A soft ring makes a screw cap tight on its sample tube; 9.6 million a year.
- It sits under the cap's head, 8.6 mm across, round a 7.2 mm plug. Both are medical PP. It must never drop off when the cap is removed.
- The tube's flat rim, 7.4 to 8.6 mm across, presses on it from below.
- Closed, head and rim are 0.95 mm apart; a thread stop limits overtightening to 0.75 mm.
- Wanted squeeze when closed: 15 to 25%.
- Neighbouring caps leave no room for a ring that bulges far past the head.
- It may touch the sample, and is frozen to -196 °C and thawed. That is in nitrogen vapour, never in the liquid, which could seep past the cold, hard ring and burst the tube on thawing.

The ring is a medical TPE moulded straight onto the cap as a second shot. It bonds to PP, so there is no loose ring to fit or lose.

Its thickness follows from the closed gap: 1.2 mm in 0.95 mm is a squeeze of 0.25 mm, or 21%. At the thread stop the squeeze is 0.45 mm, about 38%, and goes no further.

The bore is the plug's 7.2 mm. The outside is 8.4 mm, a little less than the head, because squeezed rubber keeps its volume and bulges out to about the head's edge. The rim still meets a band 0.5 mm wide.

The section is a plain rectangle. The mould can part at the head's underside, which keeps flash away from the face that seals.

The part in build123d (millimetres):

```python
"""Seal. The soft second shot under the cap's head."""

from build123d import *

THREAD_D = 7.2
SEAL_D = 8.4
SEAL_H = 1.2

with BuildPart() as seal:
    with BuildSketch():
        Circle(SEAL_D / 2)
        Circle(THREAD_D / 2, mode=Mode.SUBTRACT)
    extrude(amount=-SEAL_H)

result = seal.part
```
